One small lead screw has to raise two spinning mop spindles together. You design the bridge between them.

Datum: the screw's axis, at the underside of the clips on the spindles while the pads lie on the floor. The spindles stand 64 mm to either side, with 5.8 mm round necks from −9 mm up. Their clips are 9 mm across. The screw's knurled brass nut is 6.02 mm across and 6 mm long, with a 9 mm flange below.

Travel is 12 mm up, and 2 mm down to free the spindles. Raised, each spindle pulls down with 12 N; a jammed drive can push 80 N in all. Two optical switches, with 4 mm slots that open toward the datum and end 16.5 mm behind it, report the ends: one at x 13, z −10 to −5, the other at x −13, z 9.5 to 14.5. The gearbox below reaches z −12.7, its sleeves round the spindles −12.1, and two 3.2 mm screw heads, 4.5 mm to either side of the lead screw, −11.4. The deck above is at z 19.5. Damp, greasy air. 100,000 a year.

It is a beam held in the middle, with 12 N at each end of a 64 mm arm. I make it an inverted channel: a 2 mm top with walls about 1.8 mm thick, 9.5 mm deep and 16 mm wide at the nut. Beside the nut that gives about 11 MPa in normal use and some 38 MPa if the drive jams. Glass-filled nylon takes both, and the tips sag only about 0.4 mm.

The channel also suits injection moulding: all of it draws up and down in two halves. The bosses need care, though. If all were 6 mm deep and ran into the sides, they would leave 4 mm of solid plastic round the spindles' holes and 5 mm beside the nut's, against 2 mm elsewhere, and invite sinks and voids. So the spindles' bosses end 3 mm below the top face, which leaves 3 mm there. The nut's boss needs its 6 mm of depth, but is only 10 mm across: its wall is 2 mm thick, and about 1 mm parts it from the sides.

Bosses 10.8 mm across back up the clips, with 6.1 mm holes in which the necks turn freely. The spindles in turn keep the yoke from spinning with the screw. The nut is pressed in from below, so lifting pushes its flange against the boss and can't pull it out. Its hole is 5.9 mm, which gives 0.12 mm of press. A 6.0 mm hole would give 0.02 mm, less than the 0.05 mm or so by which moulded holes scatter, so a nut could come loose and turn with the screw.

Two 2.4 mm blades reach back into the switch slots, so the ends of travel are read on the yoke itself. With the light beam in the middle of each switch, the upper end is read at 12 mm and the lower at −2, as they should be. For the lower the blades end at z −5.5: one that hung down to z −7 would be read at −0.5 mm, before the spindles are free.

The model, in build123d:

```python
"""Lift yoke. The brief's datum lies at x 0, y 88, z 68 here; z points up and y to the back."""

import math
from build123d import *

def both(*points):
    """The points and their mirror images across x = 0."""
    return [(s * p[0], *p[1:]) for p in points for s in SIDES]


THIN = 1.8
RIB = 1.6
DRAFT, RIB_DRAFT = 1.0, 0.6
CLEAR = 3.3
SIDES = (1, -1)
MOP_X = 64.0
MOP_Y = 88.0
MOPS = both((MOP_X, MOP_Y))
LIFT_AT = (0.0, MOP_Y)
YOKE_Z = 62.0
YOKE_T = 6.0
SPINDLE_NECK = 5.8
LIFT_SENSORS = [(13.0, 104.5, 58.0), (-13.0, 104.5, 77.5)]
CUT = Mode.SUBTRACT


def slope(degrees):
    return math.tan(math.radians(degrees))


def polar(centre, radius, degrees):
    return centre[0] + radius * math.cos(math.radians(degrees)), centre[1] + radius * math.sin(math.radians(degrees))


def bearing_of(a, b):
    return math.degrees(math.atan2(b[1] - a[1], b[0] - a[0]))


def chain(runs):
    """A closed wire through corners (p,) and arcs (start, middle, end), with straights between them."""
    edges = []
    for run, following in zip(runs, runs[1:] + runs[:1]):
        if len(run) == 3:
            edges.append(Edge.make_three_point_arc(*run))
        if (Vector(run[-1]) - Vector(following[0])).length > 1e-5:
            edges.append(Edge.make_line(run[-1], following[0]))
    return Wire(edges)


def outline(*corners):
    """A sketch through corners (x, y) or (x, y, radius). Like every sketch here it is a function of its inset."""
    if sum(a[0] * b[1] - b[0] * a[1] for a, b in zip(corners, corners[1:] + corners[:1])) < 0:
        corners = corners[::-1]

    def wire(inset=0.0):
        runs = []
        for k, corner in enumerate(corners):
            here = Vector(corner[:2])
            u, v = (here - Vector(corners[k - 1][:2])).normalized(), (Vector(corners[(k + 1) % len(corners)][:2]) - here).normalized()
            turn, inward = math.atan2(u.cross(v).Z, u.dot(v)), Vector(-u.Y - v.Y, u.X + v.X).normalized()
            here += inward * (inset / math.cos(turn / 2))
            if len(corner) < 3 or not corner[2]:
                runs.append((here,))
                continue
            way = math.copysign(1, turn)
            radius = max(corner[2] - way * inset, 0.2)
            reach = radius * math.tan(abs(turn) / 2)
            runs.append((here - u * reach, here + inward * (way * radius * (1 / math.cos(turn / 2) - 1)), here + v * reach))
        return chain(runs)

    return wire


def pad(centre, length, width, r=0, angle=0):
    """A rectangle about its centre, its length turned by angle."""
    return outline(*[(*polar(polar(centre, a * length / 2, angle), b * width / 2, angle + 90), r) for a, b in ((-1, -1), (1, -1), (1, 1), (-1, 1))])


def hull(*circles):
    """The taut line round circles (x, y, r)."""
    reach = [max(circles, key=lambda c: c[0] * math.cos(math.radians(a)) + c[1] * math.sin(math.radians(a)) + c[2]) for a in range(2, 360, 4)]  # 90 and 270 among them, where alone the yoke's middle circle leads
    rim = [c for k, c in enumerate(reach) if c != reach[k - 1]]
    normals = [bearing_of(a, b) - math.degrees(math.acos((a[2] - b[2]) / math.dist(a[:2], b[:2]))) for a, b in zip(rim, rim[1:] + rim[:1])]
    return lambda inset=0.0: chain([tuple(polar(c, c[2] - inset, normals[k - 1] + f * ((normals[k] - normals[k - 1]) % 360)) for f in (0, 0.5, 1)) for k, c in enumerate(rim)])


def lofted(sketch, *levels, on=Plane.XY):
    """The sketch carried through levels (height, inset)."""
    return Solid.make_loft([sketch(inset).moved(on.offset(z).location) for z, inset in levels], ruled=True)


def drafted(sketch, z0, z1, inset=0.0, draft=DRAFT, on=Plane.XY):
    """An extrusion that narrows from z0 to z1."""
    return lofted(sketch, (z0, inset), (z1, inset + abs(z1 - z0) * slope(draft)), on=on)


def turned(centre, *profile, on=Plane.XY):
    """A profile (radius, height) revolved about an upright axis."""
    face = Face(Wire.make_polygon([(r, 0, z) for r, z in profile]))
    return Solid.revolve(face, 360, Axis.Z).moved(on.location * Pos(*centre[:2]))


def post(centre, z0, z1, d, draft=DRAFT, on=Plane.XY):
    """A round boss, d across at its tip z1."""
    return turned(centre, (0, z0), (d / 2 + abs(z1 - z0) * slope(draft), z0), (d / 2, z1), (0, z1), on=on)


def pin(centre, z0, z1, d, on=Plane.XY):
    return Solid.make_cylinder(d / 2, abs(z1 - z0), on).moved(Pos(on.from_local_coords((*centre[:2], min(z0, z1))) - on.origin))


def rib(a, b, z0, z1, t=RIB, on=Plane.XY):
    """A straight rib from a to b, t thick at its root z0."""
    return drafted(pad(((a[0] + b[0]) / 2, (a[1] + b[1]) / 2), math.dist(a, b), t, 0, bearing_of(a, b)), z0, z1, 0, RIB_DRAFT, on)


def add_holes(places, z0, z1, d=CLEAR, on=Plane.XY):
    add([pin(p, z0, z1, d, on) for p in places], mode=CUT)


plan, top = hull(*[(*p, 7) for p in MOPS], (*LIFT_AT, 8)), YOKE_Z + YOKE_T
with BuildPart() as yoke:
    add(drafted(plan, top, YOKE_Z - 3.5))
    add(drafted(plan, YOKE_Z - 4, top - 2, THIN).cut(*[post(p, top, z, d) for p, z, d in zip((*MOPS, LIFT_AT), (top - 3, top - 3, YOKE_Z), (10.8, 10.8, 10))]), mode=CUT)  # shallow at the spindles and slim at the nut, against sinks
    add([rib((x, MOP_Y + 6), (x, y - 1), top, YOKE_Z + 0.5, 2.4) for x, y, z in LIFT_SENSORS])  # flags, which meet their beams 12 up and 2 down
    add_holes(MOPS, 55, 70, SPINDLE_NECK + 0.3)
    add_holes([LIFT_AT], 55, 70, 5.9)  # tight on the nut's knurl

result = yoke.part
```
